Inside a 12 kV vacuum switch, metal vapour from the arc must be caught before it coats the ceramic tube's 63.5 mm bore. The shield hangs from a ceramic ledge, whose top is the datum: its hole is 51.5 mm, its land 2 mm thick, and its underside slopes at 45° out to the bore. A 1 mm ring with a 50 mm hole and 58 mm outside diameter lies on the ledge and must be gripped too, then brazed. The 32 mm contacts meet 25.5 mm below the datum and open downwards by up to 7 mm; below them a 41.5 mm live cup slides on the same axis, and a fixed live rim lies 83 mm below the datum. The shield touches neither pole and needs 5 mm of vacuum to both. Yearly need: 20,000.

The shield has to condense hot vapour, survive brazing and be formed in place, so it is soft oxygen-free copper, 0.8 mm thick. It is drawn as a stepped cup and trimmed at both ends.

The 49.5 mm neck passes ledge and ring. A 45° cone bears under the ledge and widens to a 61 mm wall, 1.25 mm inside the ceramic. Once the ring is on, the neck is curled outwards over it by half a turn, which clamps the ledge between cone and ring.

The wall reaches 68.6 mm below the datum, well past the open contacts, and stops 14.4 mm short of the fixed rim. A cut edge there would concentrate the field, so the mouth is rolled inwards by three quarters of a turn. The roll's inner side is 54.6 mm across, which leaves 6.5 mm to the sliding cup.

CAD program (OpenSCAD, mm):

```openscad
// Vapour shield. z = 0 is the top of the ledge. The mouth is rolled in, which hides its cut edge, and the neck is curled out onto the holding ring.

$fn = 180;

DRAW_RADIUS = 2;  // inside radius of drawn sheet, in thicknesses
CURL_RADIUS = 1.5;  // of the middle line of a rolled rim, in thicknesses
LEDGE_D = 51.5;
LEDGE_LAND = 2;
COPPER_T = 0.8;
SHIELD_D = 61;
SHIELD_NECK_D = 49.5;
SHIELD_L = 67;  // from the ledge to the centre of the mouth's curl
RING_T = 1;
BEND_STEP = 5;  // degrees per facet of a bend

// Middle line of the vapour shield's 45 degree cone, which lies under the ledge.
neck = (SHIELD_NECK_D - COPPER_T) / 2;
wall = (SHIELD_D - COPPER_T) / 2;
apex = LEDGE_D / 2 - LEDGE_LAND - COPPER_T / sqrt(2);

curl = CURL_RADIUS * COPPER_T;
draw = (DRAW_RADIUS + 0.5) * COPPER_T;
tangent = draw * tan(45 / 2);  // from a 45 degree corner to the end of its bend

// Bends of the middle line, from neck to mouth: centre, radius, start angle, end angle
bends = [
    [[neck + curl, RING_T], curl, 0, 180],  // half a turn
    [[neck + draw, apex - neck + tangent], draw, 180, 225],
    [[wall - draw, apex - wall - tangent], draw, 45, 0],
    [[wall - curl, -SHIELD_L], curl, 0, -270],  // three quarters of a turn
];

function arc(centre, r, from, to) =
    let (n = ceil(abs(to - from) / BEND_STEP))
    [for (i = [0:n]) let (a = from + (to - from) * i / n) centre + r * [cos(a), sin(a)]];

// One face of the sheet, at a distance to the left of the middle line
function face(bends, distance) =
    [for (b = bends) each arc(b[0], b[1] - sign(b[3] - b[2]) * distance, b[2], b[3])];

function reversed(points) = [for (i = [len(points) - 1:-1:0]) points[i]];

// Round sheet of one thickness about a middle line of bends joined by straights.
module drawn_shell(bends, thickness) {
    rotate_extrude()
        polygon(concat(face(bends, thickness / 2), reversed(face(bends, -thickness / 2))));
}

drawn_shell(bends, COPPER_T);
```
